Needed: the turning ring of a sealed ball bearing, locked to a plain shaft. Distances are from the ball centre plane.

- Shaft: 38.1 mm, h7; it slides in by hand.
- Nine 12 mm balls on a 60 mm pitch circle. This ring's share of the radial play is 0.0125 mm on the diameter.
- Rubber lips, 51.9 mm free bore, run about 9 mm out on each side and need 0.4 mm of squeeze.
- Pressed collars, 52.2 mm bore, sit 10 to 12.5 mm out on each side and need about 0.1 mm of grip.
- Two M8x1 x 8 cup point screws, 120° apart, 22.2 mm in front.
- Room: the wall is 21 mm behind, a guard 39 mm in front. In service the ring tilts up to 5° in any direction. When fitted, the ring turns end over end inside an 80 mm spherical seat.
- Loads: 3 kN at 1,500 rpm, 16 kN shock, 3 kN thrust.
- 100,000 a year.

Lips and collars both lead to one outside diameter: 51.9 + 0.4 and 52.2 + 0.1 give 52.3 mm. That leaves a 7.1 mm wall for the screw threads and 4.9 mm under the 6.2 mm raceway.

The ring reaches 30.2 mm in front, which puts 8 mm of steel beyond the screw axes, and 18 mm behind, 3 mm short of the wall while the ring is square to it. Its farthest corner then swings at 39.4 mm, inside the 40 mm seat radius.

Full tilt sets the back end. With the 19 mm of ISO 9628, the back corner reaches 21.14 mm at 5° and rubs, 0.14 mm too far. With 18 mm it reaches 20.14 mm and stays 0.9 mm off the wall. The ring is therefore 48.2 mm long, 1 mm under the standard. The sleeve that presses the back collar on stops against this end, so I ask the collar's designer to make that sleeve 1 mm shallower than for a standard ring.

I use 100Cr6, forged, turned, drilled and tapped. Only the raceway zone is hardened, because a hard thread could crack under the screws; then the fits are ground. The screw holes are countersunk to 8.8 mm, so that no thread edge cuts a lip as it slides over. A 1 mm chamfer leads the shaft in, and 0.8 mm ones lead in the lips and collars.

CAD program (OpenSCAD, mm):

```openscad
// Inner ring.

$fn = 192;
eps = 0.01;

// BORE, INNER_L and INNER_BACK are from ISO 9628, UC208-24, with 1 mm taken off the back
BORE = 38.1;
INNER_L = 48.2;
INNER_BACK = 18;  // clears the wall at 5 degrees of tilt
INNER_D = 52.3;
BORE_CHAMFER = 1;
END_CHAMFER = 0.8;
BALL_D = 12;
PITCH_D = 60;
RACE_R = 6.2;
RADIAL_PLAY = 0.025;
SCREW_D = 8;
SCREW_SINK = 8.8;  // countersink that takes the thread's edge out of the seal lip's way
SCREW_FROM_END = 8;
SCREW_ANGLES = [270, 150];
INNER_FRONT = INNER_L - INNER_BACK;
SCREW_Z = INNER_FRONT - SCREW_FROM_END;
RACE_SHIFT = RACE_R - BALL_D / 2 - RADIAL_PLAY / 4;
INNER_RACE = PITCH_D / 2 + RACE_SHIFT;

module section() {
    difference() {
        polygon([
            [BORE / 2 + BORE_CHAMFER, -INNER_BACK],
            [INNER_D / 2 - END_CHAMFER, -INNER_BACK],
            [INNER_D / 2, -INNER_BACK + END_CHAMFER],
            [INNER_D / 2, INNER_FRONT - END_CHAMFER],
            [INNER_D / 2 - END_CHAMFER, INNER_FRONT],
            [BORE / 2 + BORE_CHAMFER, INNER_FRONT],
            [BORE / 2, INNER_FRONT - BORE_CHAMFER],
            [BORE / 2, -INNER_BACK + BORE_CHAMFER]
        ]);
        translate([INNER_RACE, 0])
            circle(RACE_R);
    }
}

// Countersunk at z = 0, going down along -z
module screw_hole() {
    sink_depth = (SCREW_SINK - SCREW_D) / 2;  // 90 degree countersink
    translate([0, 0, -BORE / 2])
        cylinder(d = SCREW_D, h = BORE / 2);
    translate([0, 0, -sink_depth - eps])
        cylinder(r1 = SCREW_D / 2 - eps, r2 = SCREW_SINK / 2 + eps, h = sink_depth + 2 * eps);
}

difference() {
    rotate_extrude()
        section();
    for (angle = SCREW_ANGLES)  // M8x1
        rotate([0, 0, angle])
            translate([INNER_D / 2, 0, SCREW_Z])
                rotate([0, 90, 0])
                    screw_hole();
}
```
